The rear wall of our supply takes the plugs and lets in cooling air. Take x from the case's centreline, positive to the right seen from inside, and z from the underside of the 1.5 mm floor, in mm.

Connectors sit on a board behind the wall. The mains one needs a clear 25 x 11 centred on x -67.5, the control one 34.5 x 12.5 on x -16.5, both from z 11 up. A test button behind the wall at (-44.5, 15.6) is pressed with a tool through a 6.5 hole. A lamp at (6, 17.6) needs 4.5. An M4 clinched earth stud goes at (-25, 48), in a 4 mm hole.

The wall is welded to the floor over 3.2 mm pegs at x ±70, 7.5 inside its outer face. The cover's inside is at x ±98.8 and z 110.8; its two M3 screws enter at x ±50, 6 inside that face.

Provide 1,600 mm² of air inlet above z 60, closed to a 12 mm finger. Stray 40 kHz fields heat steel.

Welding below, screws above and a flat face between them suggest a pan with four 13 mm lips. It is punched and bent from 1.2 mm aluminium 5052, which the stray field hardly heats. It measures 196.6 x 109.3 mm, filling the height from floor to cover and leaving 0.5 mm at each side.

The lower half belongs to the connectors. Their windows, the button hole and the lamp hole stand in one row, with at least 3 mm of metal between neighbours. The earth stud has its own place above them.

Air enters higher up through 21 upright slots, 3 x 30 mm at 8 mm pitch, between z 65 and 95. They give 1,849 mm², and a 3 mm slot keeps any finger out. The 5 mm webs between them leave the face stiff.

Two 3.4 mm holes in the lower lip fit the pegs. In the upper lip, collars lengthen the M3 threads from 1.2 to 2.3 mm, since the cover comes off for cleaning.

The part in CadQuery (millimetres):

```python
"""Input panel."""

import cadquery as cq

WIDTH = 200
HEIGHT = 112
SHEET, BEND_R = 1.2, 1.2
BASE_T = 1.5  # the floor, on which the panel stands
CORNER = BEND_R + SHEET
SEAM = 0.5
LIP = 13  # wide enough for spot welds
PANEL_W, PANEL_H = WIDTH - 2 * (SHEET + SEAM), HEIGHT - SHEET - BASE_T
PANEL_Z = BASE_T + PANEL_H / 2
PEG_INSET = 7.5
PEG_SPOTS = (-70, 70)
M3 = 3
M3_CLEAR = 3.4
COLLAR_H = 1.1
M4 = 4
TOP_Y = 6
REAR_TOP_X = 50  # the cover fits one way round only
VENT, VENT_PITCH = (30, 3), 8
REAR_VENTS = [(VENT_PITCH * k, 80) for k in range(-10, 11)]
PCB = 1.6
BOARD_Z = 10
BOARD_TOP = BOARD_Z + PCB
MAINS_X, CONTROL_X, BUTTON_X, LAMP_X = -67.5, -16.5, -44.5, 6
WINDOWS = [(MAINS_X, 25, 11), (CONTROL_X, 34.5, 12.5)]  # pluggable headers, 3 x 7.62 and 6 x 5.08
WINDOW_SILL = BOARD_TOP - 0.6
EARTH_STUD = (-25, 48)
REAR_HOLES = {6.5: [(BUTTON_X, BOARD_TOP + 4)], 4.5: [(LAMP_X, BOARD_TOP + 6)], M4: [EARTH_STUD]}


def channel(width, depth, length, t=SHEET, r=BEND_R):
    """A bent U along z: its back on y = 0, its legs toward +y."""
    outer = (
        cq.Workplane("XY")
        .box(width, depth, length, centered=(True, False, True))
        .edges("|Z and <Y")
        .fillet(r + t)
    )
    inner = (
        cq.Workplane("XY")
        .box(width - 2 * t, depth - t, length, centered=(True, False, True))
        .edges("|Z and <Y")
        .fillet(r)
        .translate((0, t, 0))
    )
    return outer.cut(inner)


def end_panel(top_x):
    """A shallow pan: its face on y = 0, four lips toward +y."""
    sides = channel(PANEL_W, LIP, PANEL_H - 2 * CORNER)
    ends = channel(PANEL_H, LIP, PANEL_W - 2 * CORNER).rotate((0, 0, 0), (0, 1, 0), 90)
    pan = sides.union(ends).translate((0, 0, PANEL_Z))

    # Extruded collars of the tapped M3 holes, standing on the sheet's inner face
    tapped = cq.Workplane("XY", origin=(0, 0, HEIGHT - 2 * SHEET - COLLAR_H)).pushPoints(
        [(-top_x, TOP_Y), (top_x, TOP_Y)]
    )
    collars = tapped.circle((M3 + SHEET) / 2).extrude(COLLAR_H)
    bores = tapped.circle(M3 / 2).extrude(SHEET + COLLAR_H)

    pegs = (
        cq.Workplane("XY", origin=(0, 0, BASE_T))
        .pushPoints([(x, PEG_INSET) for x in PEG_SPOTS])
        .circle(M3_CLEAR / 2)
        .extrude(SHEET)
    )
    return pan.union(collars).cut(bores).cut(pegs)


panel = end_panel(REAR_TOP_X).rotate((0, 0, 0), (0, 0, 1), 180)
panel = panel.cut(cq.Workplane("XZ").pushPoints(REAR_VENTS).slot2D(*VENT, angle=90).extrude(SHEET))
for x, width, height in WINDOWS:
    panel = panel.cut(
        cq.Workplane("XZ").center(x, WINDOW_SILL + height / 2).rect(width, height).extrude(SHEET)
    )
for d, places in REAR_HOLES.items():
    panel = panel.cut(cq.Workplane("XZ").pushPoints(places).circle(d / 2).extrude(SHEET))

result = panel
```
